This piece closes a lobby robot's two masts and carries its head's turning drive. From the turning axis (x right, y ahead): mast ends, 20 mm wide and 40 deep, have M6 threads at (±60, ±10). A bearing housing stands on top, with M4 threads at radius 28; its 42 mm bearings must be held up from below, round a 33.4 mm pulley hub. A gearmotor with a 12 mm collar and four M3 threads at radius 14 drives a belt from (41.4, −41.4), and needs 1 mm of adjustment each way. A stop switch for a 22 mm hole sits at (0, −68) and takes a 150 N blow, 15 off centre. Below hang two stop posts at radius 37, 73 degrees to each side, a circuit board on M3 spacers at (±22, −48) and two cover catches with M4 screws at x ±24 and ±42, y −75.5. Covers leave radius 98; a camera, whose bracket takes M4 screws at (±41, 31), fills the space beyond y 50. 2,000 a year.

So many hole positions on one level suit a flat, laser-cut plate. I choose 4 mm aluminium: thick enough for M3 and M4 threads, and light at the top of a tall robot.

The outline is a disc of radius 94, cut straight at y 42 for the camera. The central hole is 39 mm, smaller than the 42 mm bearings, so the plate itself clamps their outer rings in the housing and saves a cover.

The motor's collar and screws pass through slots 2 mm longer than they are wide, pointing away from the axis. The belt is tensioned by sliding the motor, without an idler.

The stop switch overhangs the masts' rear edge by 48 mm. A 150 N blow makes 7.2 N m there. The plate rests only on the two masts, and with the blow 15 mm off centre the nearer one takes 94 N, or 4.5 N m. Even if only the 20 mm of plate over that mast bears it, that is 84 MPa, about half of the 160 MPa yield strength of 5052-H32, the sheet I use. A 13 mm hole at (72, −38) takes a grommet for the motor's leads.

The part in CadQuery (millimetres):

```python
"""Top plate."""

import math
import cadquery as cq


def sin(degrees):
    return math.sin(math.radians(degrees))


def cos(degrees):
    return math.cos(math.radians(degrees))


def pair(x, *rest):
    return [(x, *rest), (-x, *rest)]


def four(x, y, about=(0, 0)):
    return [(about[0] + i * x, about[1] + k * y) for i, k in ((1, 1), (-1, 1), (-1, -1), (1, -1))]


def ring_of(r, bearings, about=(0, 0)):
    return [(about[0] + r * sin(az), about[1] + r * cos(az)) for az in bearings]


CLEAR = {3: 3.4, 4: 4.5, 6: 6.6}
MAST_X = 60
MAST_CORE = 10
TOP_T = 4
TOP_R = 94
TOP_FRONT = 42
TOP_CAMERA = pair(41, 31)
TOP_PORT = (72, -38)
GROMMET_D = 13
CATCH_SCREW = (9, 11.5)
HIGH_CATCH = (33, -64)
HOUSING_MOUTH = 39
HOUSING_SCREWS = ring_of(28, (45, 135, 225, 315))
MOTOR_R = 58.6
MOTOR_AZ = 135
MOTOR_AT = ring_of(MOTOR_R, [MOTOR_AZ])[0]
MOTOR_SCREWS, STOP_AT = ring_of(14, (0, 90, 180, 270), MOTOR_AT), (0, -68)
PAN_STOPS = ring_of(37, (73, -73))
NECK_SPACERS = pair(22, -48)
MAST_CORES = four(MAST_X, MAST_CORE)


def holes(body, places, d):
    """Round holes through the plate."""
    return body.pushPoints(places).circle(d / 2).cutThruAll()


def catch_screws(x, y):
    return [(side * x + dx, y - CATCH_SCREW[1]) for side in (1, -1) for dx in (CATCH_SCREW[0], -CATCH_SCREW[0])]


front_x = math.sqrt(TOP_R**2 - TOP_FRONT**2)
plate = (
    cq.Workplane("XY")
    .moveTo(-front_x, TOP_FRONT)
    .threePointArc((0, -TOP_R), (front_x, TOP_FRONT))
    .close()
    .extrude(TOP_T)
    .edges("|Z")
    .fillet(6)
)
plate = holes(plate, [(0, 0)], HOUSING_MOUTH)
plate = holes(plate, [STOP_AT], 22.3)  # 22 mm panel hole
plate = holes(plate, [TOP_PORT], GROMMET_D)
plate = holes(plate, MAST_CORES, CLEAR[6])
plate = holes(plate, HOUSING_SCREWS + PAN_STOPS, CLEAR[4])
plate = holes(plate, catch_screws(*HIGH_CATCH) + TOP_CAMERA, 4)
plate = holes(plate, NECK_SPACERS, 3)
plate = (
    plate.pushPoints([MOTOR_AT])  # slots to tension the belt
    .slot2D(2 + 12.5, 12.5, 90 - MOTOR_AZ)
    .cutThruAll()
    .pushPoints(MOTOR_SCREWS)
    .slot2D(2 + CLEAR[3], CLEAR[3], 90 - MOTOR_AZ)
    .cutThruAll()
)

result = plate
```
